- Tilting housing for the spindle and worm gear of a dividing head.
- Datum: tilt axis along x (right positive), spindle axis along y (front positive), crossing at 0; z up.
- Base cradle: radius 62.55, 90 wide. Its central groove is 60.1 wide at radius 62.5, flanks opening outward 14 degrees, floor at radius 70.9. Two wedges in the base clamp the body's band by its right flank.
- Spindle: journal 27.985 diameter, y -51.5 to -18, its rear edge chamfered 0.5; rear load 2,060 N. Thrust bearing, 42 diameter, bears forward at y -52.
- Front bearing seat: spigot 67.98, y 8 to 30; flange 86; three M4 on radius 38.
- Worm wheel: 64 diameter, y -9 to 5.
- Lock collar: 42 diameter, y -37 to -23, lugs 17.7 wide up to z 32.9; M8 x 1 shaft from the left at y -30, z 23.
- Worm hub: 31.96 diameter, from the right at y 3, z -39; two M5 beside it, at y 24, z -29.6 and y -18, z -48.4. M20 x 1.5 plug opposite, locked by an M6 screw from the front at x -40, z -41.
- Index pin: 10 diameter at z 49. Its pinion shaft, 10 diameter, enters from the left at y 10, z 53.5, and is held by an M8 ball plunger from the front at x -20, z 53.5.
- Pointer: one M4 in the band's crest, 19 degrees forward of the top.
- Journal oiler: 6 diameter, 6 long, pressed in from the left at y -45, z 0.
- Tilt is read on the right side, -10 to 90 degrees.
- Oil and coolant; 1,500 yearly.

Nearly every neighbour sits in a bore, so the body is a thick iron casting with a cored middle, turned outside and bored to fit.

The drum is 125 mm in diameter and 91 mm wide, with a 140 mm dovetail band and 2 mm fillets at the band's root. The front is cut flat at y 30. That seats the bearing flange and lets the band enter the cradle before the body is turned in.

Along the spindle the bores step from 68 mm for the wheel to 46 for the lock collar, then 28 for the journal, and 46 again for the thrust bearing. The journal bore is 14.5 mm long, of which 13.5 mm bear. It carries 2,060 / (28 x 13.5) = 5.5 MPa, low enough for iron at hand speed. An 18 mm slot keeps the collar's lugs from turning.

The 32 mm hub bore leaves 7.4 mm of iron to the drum's surface. Degree lines are cut on the right side, longer at every 5 and 10.

CAD program (CadQuery, mm):

```python
"""Body."""

from math import cos, radians, sin, tan
import cadquery as cq

EDGE = 0.5
TAP_DEEP, TAP_SHORT = 13, 7  # thread depths
TICK = 0.4  # width of an engraved line
COARSE = {3: 0.5, 4: 0.7, 5: 0.8, 6: 1, 8: 1.25, 10: 1.5}  # ISO metric pitches
BASE_EDGE = 1
BODY_W, FRONT, DRUM_R, BAND_R, BAND_NECK, BAND_EDGE = 91, 30, 62.5, 70, 60, 1.5
SIDE = BODY_W / 2
DOVETAIL, ROOT_R = 76, 2
FLANK = tan(radians(90 - DOVETAIL))
TILT = (-10, 90)
TILT_TICKS = (5, 7, 9)  # lengths at every 1, 5 and 10 degrees
CAVITY_D, CAVITY_Y = 68, -19
OILER_D, OILER_L, OILER_Y, OILWAY_D = 6, 6, -45, 4.2
CENTRE_HOLE_D, CENTRE_HOLE_DEPTH = 7, 5
JOURNAL_D = 28
THRUST_Y = -52
NUT_RECESS_D = 46
SEAT_SCREWS_R = 38
MODULE = 1.5
TEETH = 40
WORM_PITCH_D = 18
WORM_Y, WORM_Z = -2, -(MODULE * TEETH + WORM_PITCH_D) / 2
BALL_D = 12
BALL_X = -26
PLUG_D = 20
PLUG_X, PLUG_SCREW = BALL_X - BALL_D / 2, (-40, WORM_Z - 2)
ECCENTRIC, HUB_D, HUB_SCREWS_R = 5, 32, 23
HUB_SWING = 52
HUB_ARC = 56
HUB_Y = WORM_Y + ECCENTRIC
HUB_FLOOR = PLUG_X + 1
DIAL_HOLES_R = 49
PINION_MODULE = 0.6
PINION_TEETH = 14
PINION_R = PINION_MODULE * PINION_TEETH / 2
PINION_Y, PINION_Z, LIMIT_X = 10, 53.5, -20
PINION_FLOOR = 8
INDEX_SWING = 90
INDEX_STROKE = PINION_R * radians(INDEX_SWING)
INDEX_PIN_Y = -6
DETENT_D = 8
INDEX_FLOOR = INDEX_PIN_Y - INDEX_STROKE
POINTER_ANGLE = 19
LEVER_D = 10
LOCK_Y = -30
LOCK_Z = 23
LUG_W = 18
LOCK_THREAD = 8
LOCK_START = -25
LOCK_ROOM_D, LOCK_FLOOR, LOCK_ROOM_TOP = 46, -37.5, 24.5


def polar(r, angle):
    return r * cos(radians(angle)), r * sin(radians(angle))


def across(x=0, y=0, z=0):
    """A plane whose z points right, along the tilt axis."""
    return cq.Plane((x, y, z), (0, 1, 0), (1, 0, 0))


def along(y=0, x=0, z=0):
    """A plane whose z points along the spindle, to the front."""
    return cq.Plane((x, y, z), (1, 0, 0), (0, 1, 0))


def rounds(plane, start, *steps, at=((0, 0),)):
    """Cylinders along z, end to end; each step is (diameter, where it ends)."""
    tool = cq.Workplane()
    for d, end in steps:
        tool = tool.union(
            cq.Workplane(plane).workplane(offset=start).pushPoints(at).circle(d / 2).extrude(end - start)
        )
        start = end
    return tool


def tapped(plane, d, depth, at=((0, 0),)):
    """A blind thread down from z = 0; its core hole goes two pitches further."""
    pitch = COARSE[d]
    return rounds(plane, 1, (d, -depth), (d - pitch, -depth - 2 * pitch), at=at)


def tick_length(degree, lengths):
    return lengths[(degree % 5 == 0) + (degree % 10 == 0)]


def flank_x(r):
    return BAND_NECK / 2 + (r - DRUM_R) * FLANK


def drum_section():
    """Corners (radius, x) of the drum and its dovetail band."""
    crest = flank_x(BAND_R - EDGE)
    half = [(0, SIDE), (DRUM_R, SIDE), (DRUM_R, BAND_NECK / 2), (BAND_R - EDGE, crest), (BAND_R, crest - BAND_EDGE)]
    return [(r, -x) for r, x in half] + half[::-1]


HUB_SCREWS = [(HUB_Y + y, WORM_Z + z) for y, z in (polar(HUB_SCREWS_R, a + HUB_SWING - HUB_ARC / 2) for a in (0, 180))]
POINTER_UP = polar(BAND_R, 90 - POINTER_ANGLE)
POINTER_SEAT = cq.Plane((0, *POINTER_UP), (1, 0, 0), (0, *POINTER_UP))

corners = [(x, r) for r, x in drum_section()]
drum = (
    cq.Sketch()
    .polygon(corners + corners[:1])
    .vertices(cq.selectors.BoxSelector((1 - SIDE, DRUM_R - 1, -1), (SIDE - 1, DRUM_R + 1, 1)))
    .fillet(ROOT_R)
)
body = (
    cq.Workplane("XY")
    .placeSketch(drum)
    .revolve(360, (0, 0, 0), (1, 0, 0))
    .cut(cq.Workplane("XY", origin=(0, FRONT, 0)).box(2 * BODY_W, BAND_R, 3 * BAND_R, centered=(True, False, True)))
    .faces(">Y")
    .edges("|Z")
    .chamfer(BASE_EDGE)
)

# spindle line
body = body.cut(
    rounds(along(), -BAND_R, (NUT_RECESS_D, THRUST_Y), (JOURNAL_D, LOCK_FLOOR), (LOCK_ROOM_D, CAVITY_Y), (CAVITY_D, FRONT))
).cut(tapped(along(FRONT), 4, TAP_DEEP, at=[polar(SEAT_SCREWS_R, a) for a in (-90, 30, 150)]))

# slot for the lock sleeve's lugs
body = body.cut(
    cq.Workplane("XZ", origin=(0, CAVITY_Y, 0))
    .center(0, LOCK_ROOM_TOP / 2)
    .slot2D(LOCK_ROOM_TOP + LUG_W, LUG_W, 90)
    .extrude(CAVITY_Y - LOCK_FLOOR)
)
body = body.cut(rounds(across(0, LOCK_Y, LOCK_Z), -SIDE, (LEVER_D, LOCK_START), (LOCK_THREAD, 0)))

# worm line
body = (
    body.cut(rounds(across(0, HUB_Y, WORM_Z), -SIDE, (PLUG_D, HUB_FLOOR), (HUB_D, SIDE)))
    .cut(rounds(along(0, *PLUG_SCREW), FRONT, (6, HUB_Y)))
    .cut(tapped(across(SIDE), 5, TAP_DEEP, at=HUB_SCREWS))
)

# index pin, pinion and detent
body = (
    body.cut(rounds(along(z=DIAL_HOLES_R), FRONT, (LEVER_D, INDEX_FLOOR)))
    .cut(rounds(across(0, PINION_Y, PINION_Z), -SIDE, (LEVER_D, PINION_FLOOR)))
    .cut(rounds(along(0, LIMIT_X, PINION_Z), FRONT, (DETENT_D, PINION_Y)))
)

body = (
    body.cut(tapped(POINTER_SEAT, 4, TAP_SHORT))
    .cut(rounds(across(-SIDE, OILER_Y), 0, (OILER_D, OILER_L + 1), (OILWAY_D, SIDE)))
    .cut(rounds(across(-SIDE), 0, (CENTRE_HOLE_D, CENTRE_HOLE_DEPTH)))
)

# tilt scale
ticks = cq.Workplane()
for a in range(TILT[0], TILT[1] + 1):
    y, z = polar(DRUM_R, 180 - a)
    ticks.add(
        cq.Workplane(cq.Plane((SIDE, y, z), (1, 0, 0), (0, y, z)))
        .polygon(4, TICK)
        .extrude(tick_length(a, TILT_TICKS), both=True)
    )
body = body.cut(ticks)

result = body
```
